- Stop near the top of a boat's mast: a light or flag lashed below it must not slide up into the rotating head.
- The mast is an 11 mm aluminium tube with a 2 mm wall. It bends in the wind and must not be drilled.
- Datum: the tube's upper end. The head's skirt covers the first 8 mm. Lashings bear from below, 27 mm under the datum.
- Load: no more than a tug by hand along the mast.
- It must come off with a small key, since the head and mast are serviced.
- Sun, rain and salt spray.
- 100 a year.

A hole in the tube is ruled out, so the stop has to grip from outside. A plain ring with one M3 set screw does that, and a hex key frees it.

It is turned from 6061-T6, the same metal family as the mast, so salt water finds no strong couple between them. The bore is 11.2 mm, an easy slide over the tube. The outside is 19 mm, which leaves a shoulder of nearly 4 mm for a lashing to bear on and about 3.9 mm of thread, enough to sink a 3 mm screw below the surface.

At 13 mm high it fits between skirt and lashing with 6 mm free above. All rims have a 0.4 mm chamfer, so they don't cut cord. It is anodised with the thread masked.

The part in OpenSCAD (millimetres):

```openscad
// Mast collar. Its lower face is at z = 0, 27 mm below the tube's upper end; +z runs up the mast.

$fn = 96;

STARBOARD = [90, 0, 0]; // turns +z to -y
LEAD_IN = 0.4; // chamfer on the ring's rims, inside and outside
MAST_D = 11;
MAST_PLAY = 0.2;
STOP_D = 19;
STOP_H = 13;

// A round bar, or the hole that it leaves.
module rod(d, start, way, length) {
    translate(start)
        rotate(way)
            cylinder(d = d, h = length);
}

module tube(d, bore, length, c) {
    rotate_extrude()
        polygon([
            [bore / 2 + c, 0],
            [d / 2 - c, 0],
            [d / 2, c],
            [d / 2, length - c],
            [d / 2 - c, length],
            [bore / 2 + c, length],
            [bore / 2, length - c],
            [bore / 2, c]
        ]);
}

d = STOP_D;
bore = MAST_D + MAST_PLAY;
length = STOP_H;

difference() {
    tube(d, bore, length, LEAD_IN);
    rod(3, [0, 0, length / 2], STARBOARD, d);
}
```
